A hollow ceramic plunger, 25 mm outside and 14 mm in the bore, is pulled back on each suction stroke by an M8 stud from its rod. Design the piece that screws onto the stud and holds the plunger's front end.

The datum is the plunger's front face. The stud ends 15 mm inside it. A copper ring, 14.2 x 20 x 1.5, lies on the face. An 11.5 x 1.5 O-ring with a 1 mm backup ring must also seal in the bore, since water at 138 bar must not reach the stud. The piece has to pass the packings with the plunger, so it stays within 25 mm. At the front of the stroke the chamber ends 10.25 mm ahead of the face. The pull is a few hundred newtons, 24 times a second. Yearly need: 9,000.

Water at 138 bar surrounds this piece, so it is 316 stainless, turned from hexagon bar. The 19 mm hexagon is the bar itself and needs no milling. Its corners measure 22 mm, inside the plunger's 25. The head is 6 mm high; with the copper ring it stands 7.5 mm ahead of the plunger and leaves 2.75 mm to the chamber's end.

The stud stops 15 mm inside the plunger, so a sleeve reaches back to it. It is 13.95 mm across for the 14 mm bore and 30.5 mm long, which puts 14 mm of stud in its thread. The M8 thread is 17 mm deep, so the stud doesn't bottom.

The O-ring's groove, 3 mm wide on an 11.6 mm root, lies near the head. The blind hole ends just short of it, so the groove is cut in solid metal.

The model, in FreeCAD:

```python
"""Plunger retainer.

z = 0 is the head's underside. It lies on the copper ring, 1.5 mm ahead of the
plunger's front face; z points forward, out of the plunger.
"""

import FreeCAD as App
import Part
from FreeCAD import Vector
from math import cos, radians, sin, tan

PLAY = 0.05
M8 = (8, 1.25, 6.8)
PLUNGER_BORE = 14
NUT_AF, NUT_H, NUT_L, NUT_THREAD, NUT_GROOVE = 19, 6, 30.5, 17, (11.6, -9, -6)


def turned(corners):
    """A solid of revolution about z, from corners (diameter, z)."""
    points = [Vector(d / 2, 0, z) for d, z in corners]
    profile = Part.Face(Part.makePolygon(points + points[:1]))
    return profile.revolve(Vector(0, 0, 0), Vector(0, 0, 1), 360)


def point(d):
    return d / 2 * tan(radians(20))


def tapped(thread, depth, z):
    """A tapped hole going up from z, with its core drilled two pitches deeper."""
    d, pitch, core = thread
    end = z + depth + 2 * pitch
    return turned([
        (0, z), (d, z), (d, z + depth), (core, z + depth), (core, end), (0, end + point(core)),
    ])


def hex_head(af, height):
    """A hexagon on z = 0, its corners chamfered at 30 degrees."""
    envelope = turned([
        (0, 0), (1.25 * af, 0), (1.25 * af, height - 0.09 * af), (0.94 * af, height), (0, height),
    ])
    r = af / 2 / cos(radians(30))
    points = [Vector(r * cos(radians(a)), r * sin(radians(a)), 0) for a in range(0, 360, 60)]
    hexagon = Part.Face(Part.makePolygon(points + points[:1]))
    return hexagon.extrude(Vector(0, 0, height)).common(envelope)


sleeve, (root, z0, z1) = PLUNGER_BORE - PLAY, NUT_GROOVE
shank = turned([
    (0, -NUT_L), (sleeve - 2 * 0.5, -NUT_L), (sleeve, -NUT_L + 0.5),
    (sleeve, z0), (root, z0), (root, z1), (sleeve, z1),
    (sleeve, 0), (0, 0),
])
nut = (
    hex_head(NUT_AF, NUT_H)
    .fuse(shank)
    .cut(tapped(M8, NUT_THREAD, -NUT_L))
    .removeSplitter()
)

result = nut
Part.show(result)
```
